Toddlers must not reach the two AAA cells in this toy's belly, so the cover may open only with a tool, and its screw must stay with it. The opening in the ABS tray is 22.1 mm wide and 51.5 mm long; taking heights from the tray's lower edge and lengths from the bay's front wall, the largest cells reach down to 2.05 mm, side by side with their axes 10.9 mm apart. An M2 insert sits 5 mm ahead of the front wall, in a boss whose face is at 3.0 mm, at the end of an 8 mm wide channel. The rear wall has a slot 4.6 mm wide, from 1.25 to 2.8 mm high. The screw's head is 4 mm across and 1.6 mm high, with a 4 mm retaining washer, 0.3 mm thick, behind the cover; a recess in the boss's face, 4.4 mm across and 0.4 mm deep, takes the washer. Yearly need: 200,000.

One screw is enough if the far end hooks in. A 4.2 mm wide tab enters the rear slot by about 1.1 mm, and the door then swings shut onto the boss at the front.

It is an ABS moulding, 21.7 by 51 mm, which leaves about 0.2 mm all round. The plate is 1.5 mm thick and lies 0.35 mm under the largest cells. Three lengthwise ribs stiffen it. They stand where round cells leave space: 2.6 mm high between the two, and 1.9 mm high along the outer sides. They also cradle the cells.

A 7.6 mm wide tongue reaches forward to the screw. A round pad on it bears on the tray's boss, so tightening does not bend the plate. The head sinks into a 4.4 mm counterbore with 1.2 mm of plastic under it, and the 2.3 mm hole is too small for the retaining washer.

The visible face and the counterbore lie in the cavity, with the gate at the tongue's edge. The mould parts at the plate's inner face. Straight walls would drag on the steel as the door leaves it, so the ribs, pad, tab, screw hole, counterbore and edges have 0.5 degrees of draft. This takes only 0.02 mm off each side of the highest rib at its top, and makes the plate 0.01 mm wider on each side at its inner face than at its visible one, which the gap in the tray allows.

The part in build123d (millimetres):

```python
"""Battery door. It hooks into the tray at the rear; its tongue takes the captive screw.

The tray's lower edge lies at z = 13.2 and the bay's front wall at y = -11; the rear is toward +y.
"""

import math
from build123d import *

DRAFT = 0.5  # degrees, away from the mould's parting line at the plate's inner face
PLAY = 0.1
RIB = 1.1
CELL_L = 44.3
STRIP = 0.2
LEAF_R = 0.4
LEAF_REACH, LEAF_GIVE = 2 * (STRIP + LEAF_R), 0.3  # how far a folded battery contact stands into the bay, and how far a plus pole presses it back
CELL_FITTED = 4.9
BAY_X = 11
BAY_FRONT = -11
TRAY_WALL = 1.3
BAY_BACK = BAY_FRONT + CELL_L + 2 * LEAF_REACH + CELL_FITTED - LEAF_GIVE
DOOR_Z, DOOR_SCREW_Y, DOOR_BOSS_Z, TONGUE_W, DOOR_TAB_W = (13.4, 14.9), -16, 16.2, 7.6, 4.2
DOOR_RIBS = [(-10.2, 1.9), (0, 2.6), (10.2, 1.9)]  # x, height; they stiffen the door and cradle the cells
DOOR_SEAT_Z, DOOR_TAB_Z = DOOR_BOSS_Z - 1.2, (DOOR_Z[1] - 0.4, DOOR_Z[1] + 0.9)


def rod(plane, d, start, end, draft=0.0):
    """A round solid along the plane's normal, d across at start; it narrows by draft toward end."""
    at = Plane(plane.origin + plane.z_dir * start, plane.x_dir, plane.z_dir * math.copysign(1, end - start))
    length = abs(end - start)
    return Solid.make_cone(d / 2, d / 2 - length * math.tan(math.radians(draft)), length, at) if draft else Solid.make_cylinder(d / 2, length, at)


def tapered(xs, ys, start, end):
    """A box that has the given plan at the height start, and narrows by the draft toward end."""
    plan = Face.make_rect(xs[1] - xs[0], ys[1] - ys[0], Plane((sum(xs) / 2, sum(ys) / 2, start), (1, 0, 0), (0, 0, end - start)))
    return Solid.extrude_taper(plan, (0, 0, end - start), DRAFT)


def about(middle, size):
    return middle - size / 2, middle + size / 2


screw = Plane((0, DOOR_SCREW_Y, 0))
with BuildPart() as door:
    with BuildSketch(Plane.XY.offset(DOOR_Z[0])):
        with Locations((0, (BAY_FRONT + BAY_BACK) / 2)):
            RectangleRounded(2 * BAY_X - 0.3, BAY_BACK - BAY_FRONT - 0.3, 0.5)
    extrude(amount=DOOR_Z[1] - DOOR_Z[0], taper=-DRAFT)
    with BuildSketch(Plane.XY.offset(DOOR_Z[0])):
        with Locations((0, DOOR_SCREW_Y + 2)):
            SlotCenterToCenter(4, TONGUE_W, rotation=90)
    extrude(amount=DOOR_Z[1] - DOOR_Z[0], taper=-DRAFT)
    add(rod(screw, TONGUE_W - 0.8, DOOR_Z[1], DOOR_BOSS_Z, DRAFT))
    add([tapered(about(0, DOOR_TAB_W), (BAY_BACK - 2, BAY_BACK + TRAY_WALL - PLAY), DOOR_Z[1], z) for z in DOOR_TAB_Z])  # the mould parts within the tab's height
    add([tapered(about(x, RIB), (BAY_FRONT + 4, BAY_BACK - 4), DOOR_Z[1], DOOR_Z[1] + high) for x, high in DOOR_RIBS])
    add([rod(screw, 4.4, DOOR_SEAT_Z, 0, -DRAFT), rod(screw, 2.3, DOOR_BOSS_Z, 0, -DRAFT)], mode=Mode.SUBTRACT)

result = door.part
```
